Two of these plates, 15 mm apart, make the swinging holder of one soft gripper finger. Origin at the pivot, x outward along the row of finger bolts, y up.

- (0, 0): pivot pin, with an end of 3.02 mm pressed into one plate and 2.98 mm slipped into the other.
- (−14.9, −1.3): crank sleeve with a 4.18 mm spigot, 1.8 mm long. An M3 bolt through it must clamp both plates on the sleeve.
- (6, 1.1): M3 bolt with a spacer.
- (−12, −13.2) and (6, −13.2): M3 bolts through the finger's root, which lies below y = −5.8.

The crank sleeve loads each plate with up to 75 N. Both plates must agree, or the pivot binds. They are wiped with damp cloths. We use 4,000 a year.

What matters here is that the holes of two plates agree; the load is small. So the outline is laser cut from 2 mm 6061 sheet, and the two seats are reamed and the bolt holes drilled in one clamping. Anodising follows. Half of its 0.01 mm coat grows outward and narrows each bore by 0.01 mm, so the seats are reamed to 3.01 and 4.21 mm.

The 2 mm come from the crank sleeve: its 1.8 mm spigot ends 0.2 mm inside the plate, so the bolt clamps the plate and not the spigot. The moment from the crank is 75 N × 15 mm = 1.1 N·m, carried by a plate about 23 mm high at the pivot.

Once anodised, the seats are 3 mm for the pin, with a lead-in, and 4.2 mm for the spigot, with 0.02 mm of play. The bolt holes are 3.2 mm. The finger's row has four of them at 6 mm pitch, of which the outer two are needed. All corners are rounded, with radii from 1 to 6 mm.

CAD program (build123d, mm):

```python
"""Side plate."""

from math import cos, radians, sin
from build123d import *

LEAD_IN = 0.3
M3_CLEAR = 3.2
CRANK, CRANK_RISE = 15, 13  # pivot to link bolt, and its angle above level
LEAN = 18  # of each finger toward the middle
PIN_D = 3
ROW_HOLES, ROW_PITCH = 4, 6
PLATE_T = 2
ROW_X, ROW_Y = -3, -13.2
OUTER_BOLT = (6, 1.1)
PLATE_CORNERS = [(-16.8, -18.5, 1), (11.6, -18.5, 1), (14.2, -4.1, 2), (6.5, 5.9, 3.5),
                 (-1.6, 4.8, 6), (-5.6, 2.4, 5), (-11.5, 2.3, 4), (-21.5, 8.1, 4.8)]  # x, y, radius
SLEEVE_SPIGOT_D = 4.2
LINK_BOLT = (-CRANK * cos(radians(CRANK_RISE - LEAN)), CRANK * sin(radians(CRANK_RISE - LEAN)))
ROW = [(ROW_X + (k - (ROW_HOLES - 1) / 2) * ROW_PITCH, ROW_Y) for k in range(ROW_HOLES)]


def mouths(builder, *diameters):
    """The round edges of these diameters."""
    return builder.edges().filter_by(GeomType.CIRCLE).filter_by(lambda edge: any(abs(2 * edge.radius - d) < 0.001 for d in diameters))


with BuildPart() as plate:
    with BuildSketch() as outline:
        Polygon(*[corner[:2] for corner in PLATE_CORNERS], align=None)
        for x, y, radius in PLATE_CORNERS:
            fillet(outline.vertices().sort_by_distance((x, y, 0))[0], radius)
    extrude(amount=PLATE_T)
    with Locations(*ROW, OUTER_BOLT):
        Hole(M3_CLEAR / 2)
    with Locations(LINK_BOLT):
        Hole(SLEEVE_SPIGOT_D / 2)  # under the bolt's head and the nut
    Hole(PIN_D / 2)
    chamfer(mouths(plate, PIN_D), LEAD_IN)

result = plate.part
```
